This wall parts the pump tower of a bench chromatography instrument from its test tube tray, amid solvent splashes; 800 a year. From the tower's front right corner on the bench (x right, y back, z up, mm), its left face lies at x=-125, where a tray runner passes 0.7 mm away; it joins, with M4 screws on x=-113, a base at z=16.5 (y=50, 170, 355), a deck at z=385 (y=90, 220, 370) and a rear panel at y=391.5 (z=100, 320), and a front column at x=-123.5 (y=17, z=175, 270). The deck presses with 440 N; the left face carries a beam's guide (y=59, 209, 359, z=358; 8 N, 130 mm out) and a tag reader (y=59, 319, z=132), the right face a detector (y=270, 360, z=165, 235), air pump (y=90, 130, z=200) and relief valve (y=102, 138, z=95); lines cross at y=371, z=268. The wall must clear a trim under the column (back to y=24, up to z=21.5), the column's groove, open to the left (back to y=5, z=148), a screen's back (y=27.1, from z=284 up), two nuts on the base (11 across, 4 high, x=-117.5, y=31, 373), the base's upturned rear edge (y=390, up to z=32.5), the deck's downturned one (y=390, down to z=366.5) and a drip pan (x=-103).

Nearly all that this wall meets is a flat face with screws, so it is laser-cut and bent from 1.5 mm DC01 steel and powder-coated against splashes.

Foot, top and rear edge are each turned 20 mm to the right, as faces for base, deck and rear panel. They turn into the tower because the runner, 0.7 mm from the left face, leaves no room for a foot on that side. The front edge stays flat and lies on the column's flank.

The top and rear flanges carry clinch nuts: 1.5 mm of sheet would give an M4 screw only two turns of thread. At the foot's bend the deck's 440 N acts 2.3 mm off the flat: 440 x 2.3 / (329 x 1.5² / 6) = 8 MPa. The beam adds 8 N x 130 mm = 1.0 Nm, which the guide brings in 27 mm below the deck, where the top flange stiffens the sheet. A 20 mm hole takes a grommet for the lines.

The model, in build123d:

```python
"""Tower wall."""

from build123d import *

X, Y, Z = Vector(1, 0, 0), Vector(0, 1, 0), Vector(0, 0, 1)
CUT = Mode.SUBTRACT
T = 1.5  # sheet thickness and inside bend radius
BEND = 2 * T
DEPTH = 393
TOWER_W = 125
HEAD_W = 342
FRONT_D = 28
BASE_Z = 15
DECK_Z = 385
FLOOR_Z, BACK_Y, WALL_X = BASE_Z + T, DEPTH - T, -TOWER_W + T
FRONT_RIBS, BRACE_X = (WALL_X + 4.5, -15.5), -12.5  # x of the front column's screw ribs; BRACE_X places a screw that this wall does not take
PAN_T = 2
PAN_Z = FLOOR_Z + PAN_T
M4_CLEAR = 4.5
CLINCH_HOLE = 5.4
GROMMET_HOLE = 20
GROOVE_D = 5
GROOVE_PITCH = 28
GROOVES = [319 + GROOVE_PITCH * i for i in range(5)]
FRONT_TOP = 284
TRAY_X = -228
TRAY_W = 198
TRAY_H = 43
RUNNER_T = 6
TRAY = Pos(TRAY_X, 0, FLOOR_Z + RUNNER_T)
RUNNER_SCREWS = (-150, 150)
RUNNERS = [Location((TRAY_X + s * (TRAY_W / 2 - 10), 206, FLOOR_Z), (0, 0, 90 - 90 * s)) for s in (1, -1)]
RACK_X = -211
RACK_Y = 78
RACK_PITCH = 111
WELL_PITCH = 19.5
WELLS = (7, 5)
RACK_TAG_Z = 106
LINER_T = 2
RACKS = [Pos(RACK_X, RACK_Y + RACK_PITCH * i, FLOOR_Z + RUNNER_T + T + LINER_T) for i in range(3)]
OVERTRAVEL = 3
X_TRAVEL, Y_TRAVEL = (WELLS[0] - 1) * WELL_PITCH + 2 * OVERTRAVEL, 2 * RACK_PITCH + (WELLS[1] - 1) * WELL_PITCH + 2 * OVERTRAVEL
GUIDE_H = 13
BEAM_Z = 333.5
BEAM_W = 40
BEAM_T = 3
NOZZLE_AT = (4, -20, -48)
CARRIAGE_H = 27
BEAM_Y = RACK_Y - 2 * WELL_PITCH - OVERTRAVEL + Y_TRAVEL - NOZZLE_AT[1]
CARRIAGE = Pos(RACK_X + X_TRAVEL / 2 - NOZZLE_AT[0], BEAM_Y, BEAM_Z - GUIDE_H - CARRIAGE_H / 2)
Y_SCREW_X = -178
Y_MOTOR_Y = 359
HUB_W = 85
HUB = Plane((0, 359, 368), x_dir=Y, z_dir=X).location


def spots(way, *points):
    """Places on a face that looks along way."""
    return [Plane(p, z_dir=way).location for p in points]


def seat(point, way, across):
    return Plane(point, x_dir=across, z_dir=way).location


def grid(w, h, z=0):
    return [Pos(x, y, z) for x in sorted({-w / 2, w / 2}) for y in sorted({-h / 2, h / 2})]


def on(place, places):
    return [place * p for p in places]


def behind(places, grip=T):
    """The same places on the far side of a wall."""
    return [p * Location((0, 0, -grip), (180, 0, 0)) for p in places]


X_RAIL, X_BLOCK = (seat((CARRIAGE.position.X - s, BEAM_Y, BEAM_Z), -Z, X) for s in (X_TRAVEL / 2, 0))
Y_RAIL, Y_BLOCK = (seat((-TOWER_W, BEAM_Y - s, 358), -X, Y) for s in (Y_TRAVEL / 2, 0))
SUPPLY, MIXER = Pos(-265, 230, DECK_Z + T), Pos(-45, 135, PAN_Z)
DETECTOR, AIR_PUMP, RELIEF = (seat((WALL_X, y, z), X, Y) for y, z in ((315, 200), (110, 200), (120, 95)))
READER = seat((-TOWER_W, RACKS[1].position.Y, RACKS[1].position.Z + RACK_TAG_Z), -X, Y)
HOMES = [seat((X_BLOCK.position.X - 8, BEAM_Y + BEAM_W / 2 + BEAM_T, BEAM_Z - 12), -Y, X), seat((Y_SCREW_X - 43, BEAM_Y + 15, BEAM_Z + BEAM_T + 9), -Z, X)]
SUPPLY_HOLES = grid(50, 150)
UNIT_HOLES = {"mixer": grid(0, 24), "detector": grid(90, 70), "air pump": grid(40, 0), "relief": grid(36, 0),
              "reader": grid(260, 0), "x rail": grid(125, 0), "y rail": [Pos(x, 0) for x in (-150, 0, 150)], "x home": grid(12, 0), "y home": grid(12, 0)}
M4X8 = {
    "side top": spots(X, (BRACE_X + T, 42, 299)),
    "brace": spots(Y, *[(x, FRONT_D + T, z) for x in FRONT_RIBS for z in (200, 258)]),
    "brace top": spots(Z, *[(x, 62, DECK_Z + T) for x in (-92, -26)]),
    "rail low": spots(X, *[(-GROOVE_D, y, GROOVES[0]) for y in (35, 380)]),
    "rail top": spots(X, *[(-GROOVE_D, y, 458) for y in (95, 380)]),
    "wall foot": spots(Z, *[(-113, y, FLOOR_Z + T) for y in (50, 170, 355)]),
    "wall top": spots(Z, *[(-113, y, DECK_Z + T) for y in (90, 220, 370)]),
    "back base": spots(Y, *[(x, DEPTH, 26) for x in (-115, -75, -35)]),
    "back side": spots(Y, *[(-12, DEPTH, z) for z in (100, 260)]),
    "back wall": spots(Y, *[(-113, DEPTH, z) for z in (100, 320)]),
    "back deck": spots(Y, *[(x, DEPTH, 375) for x in (-320, -30)]),
    "back hood": spots(Y, *[(x, DEPTH, 457) for x in (-320, -30)]),
    "hood": spots(-X, *[(-HEAD_W, y, 397) for y in (70, 365)]),
    "bracket": spots(Z, *[(Y_SCREW_X + x, Y_MOTOR_Y - 13, DECK_Z + T) for x in (-26, 26)]),
    "hub": on(HUB, spots(X, (HUB_W / 2 - 0.1, -63, 12))),
    "front": spots(-X, *[(-TOWER_W, 17, z) for z in (175, 270)]),
    **{key: behind(on(place, UNIT_HOLES[key]), {"x rail": BEAM_T, "x home": BEAM_T, "mixer": T + PAN_T}.get(key, T))
       for key, place in zip(UNIT_HOLES, (MIXER, DETECTOR, AIR_PUMP, RELIEF, READER, X_RAIL, Y_RAIL, *HOMES))},
}
NUTTED = {"Base": {"side": 3, "wall foot": 3, "back base": 3}, "Tower wall": {"wall top": 3, "back wall": 3}, "Side panel": {"back side": 3},
          "Deck": {"rail low": 4, "back deck": 3, "hood": 3}, "Hood": {"rail top": 4, "back hood": 3}, "Motor bracket": {"bracket": 3},
          "Tower brace": {"side top": 3, "brace top": 3}, "Tray": {"grip": 4.1}, "Hub plate": {"hub": 4.05}}
M4X6 = {"trim": spots(-Z, *[(x, 13, BASE_Z) for x in (-280, -190)]), "side": spots(X, *[(0, y, 26) for y in (44, 91, 236, 378)]),
        "runners": behind([r * Pos(0, y) for r in RUNNERS for y in RUNNER_SCREWS]),
        "hub plate": spots(X, *[(T, HUB.position.Y, z) for z in (GROOVES[1], GROOVES[3])]),
        "supply": behind(on(SUPPLY, SUPPLY_HOLES)), "grip": on(TRAY, spots(Y, *[(x, T + 2.6, TRAY_H - 7) for x in (-40, 40)]))}
CLINCH = {sheet: [p for key, grip in keys.items() for p in behind((M4X8 | M4X6)[key], grip)] for sheet, keys in NUTTED.items()}
GROMMETS = {"Tower wall": spots(X, (-TOWER_W, 371, 268)), "Deck": spots(Z, (-45, 230, DECK_Z), (-232, 362, DECK_Z)),
            "Rear panel": spots(Y, (-34, BACK_Y, 140), (-60, BACK_Y, 418))}


def rods(places, d, start, end, mode=Mode.ADD):
    with Locations(*[p * Pos(0, 0, (start + end) / 2) for p in places]):
        Cylinder(d / 2, abs(end - start), mode=mode)


def pierce(places, d):
    rods(places, d, -5, 5, CUT)


def prism(plane, points, start, end, mode=Mode.ADD):
    """An outline of (u, v) or (u, v, corner radius), extruded along the plane's normal."""
    extrude(plane.offset(start) * outline(points), end - start, dir=plane.z_dir, mode=mode)


def outline(points):
    with BuildSketch() as sketch:
        with BuildLine():
            Polyline([p[:2] for p in points], close=True)
        make_face()
        for u, v, r in (p for p in points if len(p) == 3):
            fillet(sketch.vertices().sort_by_distance((u, v, 0))[0], r)
    return sketch.sketch


def flange(a, b, out, up, leg, angle=90, t=T):
    """A bend and its leg on a sheet's edge from a to b, which lie on the inner face."""
    with BuildSketch(Plane(a, x_dir=out, z_dir=out.cross(up))) as section:
        with BuildLine():
            bend = JernArc((0, 0), (1, 0), t, angle)
            PolarLine(bend @ 1, leg, angle)
            offset(amount=t, side=Side.RIGHT)
        make_face()
    extrude(section.sketch, (Vector(b) - Vector(a)).length, dir=Vector(b) - Vector(a))


def screwed(*keys):
    return [p for key in keys for p in M4X8[key]]


z0, z1, y1 = FLOOR_Z + BEND, DECK_Z - BEND, BACK_Y - BEND
with BuildPart() as part:
    prism(Plane.YZ, [(26, z0), (y1, z0), (y1, z1), (29, z1), (29, FRONT_TOP), (5.5, FRONT_TOP), (5.5, 22), (26, 22)], -TOWER_W, WALL_X)
    flange((WALL_X, 37.5, z0), (WALL_X, 366.5, z0), -Z, X, 17)
    flange((WALL_X, 32, z1), (WALL_X, y1 - 3, z1), Z, X, 17)
    flange((WALL_X, y1, 38), (WALL_X, y1, 360), Y, X, 17)
    pierce(CLINCH["Tower wall"], CLINCH_HOLE)
    pierce(screwed("wall foot", "front", "detector", "air pump", "relief", "reader", "y rail"), M4_CLEAR)
    pierce(GROMMETS["Tower wall"], GROMMET_HOLE)

result = part.part
```
